The front of a delivery robot has a smoked polycarbonate window with a dark ASA brow above it. A 1 mm seam between them lets in water and shows light from inside. Close it from behind. Datum: the window's top edge and the centre plane. Window and brow are both 3 mm thick with flush inner faces, and both are 360 mm wide. The brow's lower edge is 1 mm above the datum; it is flat for only 4 mm, then curves back. Flanges of the corner posts cover the same inner faces from 166 mm outward on each side. A foam camera hood touches the window up to 20.5 mm below the datum. There is no load beyond holding the two edges level with each other. Rain and sun reach the seam. 50 a year.

The seam has to be bridged, shut to water and kept dark, on two flat faces. A flat strip bonded across it does all three, except at its two ends, which need sealant. I make it of dark ASA, like the brow: through a 1 mm seam it then looks like part of it, it stands the sun, and it grows with the brow.

The strip is 14 mm high. It reaches 5 mm above the window's edge, which uses all of the brow's 4 mm flat and stops where the curve begins; any higher and it would stand off the brow. Below, it laps the window by 9 mm, where there is room for a wider bond, and stays 11.5 mm clear of the camera hood.

At 330 mm long it ends 1 mm short of the posts' flanges on each side. There the strip alone would leave the seam open, through a hole of 1 x 1 mm at each end that lets in rain and shows light. So once the brow is on, both gaps are filled from behind with black elastic sealant, over the strip's full height and thickness. I choose a grade that its maker approves for polycarbonate and ASA, since some sealants crack them. It is run in by hand, so the model below has only the strip. A thickness of 2 mm keeps the two edges level. The corners have a 1 mm radius. It is cut by laser from sheet, with no tool to pay for.

The part in OpenSCAD (millimetres):

```openscad
/*
Seam strip. Bonded behind the seam between window and brow, which it shuts together with sealant at its ends.

x runs across from the centre plane, and y is the height above the ground: the window's top edge lies at y = 465.
z points out of the robot, and the face at z = 2 is bonded to window and brow.
*/

$fn = 96;

FACE_X = 180;
ROOF_Z = 555;
BROW_R = 85;
TRIM = 2;
LAP = 14;

// A rectangle between its edges, with its corners rounded by r.
module patch(u0, u1, v0, v1, r = 0) {
    translate([u0 + r, v0 + r])
        offset(r = r)
            square([u1 - u0 - 2 * r, v1 - v0 - 2 * r]);
}

linear_extrude(TRIM)
    patch(LAP + 1 - FACE_X, FACE_X - LAP - 1, ROOF_Z - BROW_R - LAP, ROOF_Z - BROW_R, 1);
```
